If the control fails, a robot's shoulder must still stop at the ends of its travel. This part holds the two buffers that catch the arm.

- It sits on a flat iron pad with three M16 threads, 36 mm apart and 26 mm deep. Their row is square to the radius, its middle 146 mm from the shoulder axis.
- The arm has a round lug, 60 mm across, at 168 mm radius. It must swing freely through 254° before it touches a buffer.
- Buffers: polyurethane, 50 mm across and 50 mm long, each with an M10 stud 12 mm long.
- The arm's other end sweeps past 55 mm above the pad.
- Each hit brings about 790 J and a peak of 90 kN along the buffer.
- Buffers are replaced after a hit; this part is not.
- Make 800 a year.

Two directions matter: the lug moves on an arc, while a buffer works best along its own axis. The bar's ends are therefore mitred by 30°. The lug meets the buffer about 22° off its axis, and this falls to 12° when the buffer is squeezed by 30 mm.

The bar is 45 mm wide, so each sloping end is 52 mm across and backs the whole buffer. Its height of 50 mm equals the buffer's diameter and passes under the arm.

The peak force has 45 kN across the bar, 66 mm from its middle. The end screw takes 45 × 66 / 72 + 15 = 56 kN across and 26 kN along, together 62 kN. An M16 of grade 10.9 shears at about 98 kN.

The bar must outlast many buffers, so it is milled from tempered 42CrMo4. Counterbores sink the screw heads, and each end has an M10 thread 13 mm deep.

CAD program (FreeCAD, mm):

```python
"""Stop bar of the shoulder, axis A2. The origin lies on the pad at the middle screw, 146 from the shoulder axis; x points away from that axis, z away from the pad."""

import math
import FreeCAD as App
import Part
from FreeCAD import Vector

PITCH = 1.5  # M10
CLEARANCE = 18  # M16
CAP_HEAD = 24  # M16, ISO 4762
DRILL_POINT = 140

# Stop bar
width, half, height, mitre = 45, 66, 50, 30
screws, seat = [(0, -36), (0, 0), (0, 36)], 33

# Buffer
buffer_d, stud, stud_l = 50, 10, 12


def stop_bar():
    lean = width / 2 * math.tan(math.radians(mitre))
    points = [
        Vector(x * width / 2, y * (half + x * lean), 0)
        for x, y in [(1, 1), (-1, 1), (-1, -1), (1, -1)]
    ]
    return Part.Face(Part.makePolygon(points + points[:1])).extrude(Vector(0, 0, height))


def stop_holes():
    out = []
    for x, y in screws:
        out.append(Part.makeCylinder(CLEARANCE / 2, seat + 1, Vector(x, y, -0.5)))
        out.append(Part.makeCylinder((CAP_HEAD + 1) / 2, height - seat + 1, Vector(x, y, seat)))
    return out


def tapped(size, depth):
    """The tapped hole with its pilot drill, down from the origin."""
    drill = round(size - PITCH + 0.01, 1)
    deep = depth + 2 * PITCH
    point = drill / 2 / math.tan(math.radians(DRILL_POINT / 2))
    thread = Part.makeCylinder(size / 2, depth + 0.5, Vector(0, 0, -depth))
    pilot = Part.makeCylinder(drill / 2, deep, Vector(0, 0, -deep))
    tip = Part.makeCone(0, drill / 2, point, Vector(0, 0, -deep - point))
    return thread.fuse(pilot).fuse(tip)


def buffer_seats():
    """The two ends of a stop bar, whose x points away from the joint's axis."""
    return [
        App.Placement(
            Vector(0, side * half, height - buffer_d / 2),
            App.Rotation(Vector(0, 0, 1), side * (90 + mitre)) * App.Rotation(Vector(0, 1, 0), 90),
        )
        for side in (-1, 1)
    ]


part = stop_bar()
for hole in stop_holes():
    part = part.cut(hole)

stud_hole = tapped(stud, stud_l + 1)
for place in buffer_seats():
    part = part.cut(stud_hole.transformed(place.toMatrix()))

result = part
Part.show(result)
```
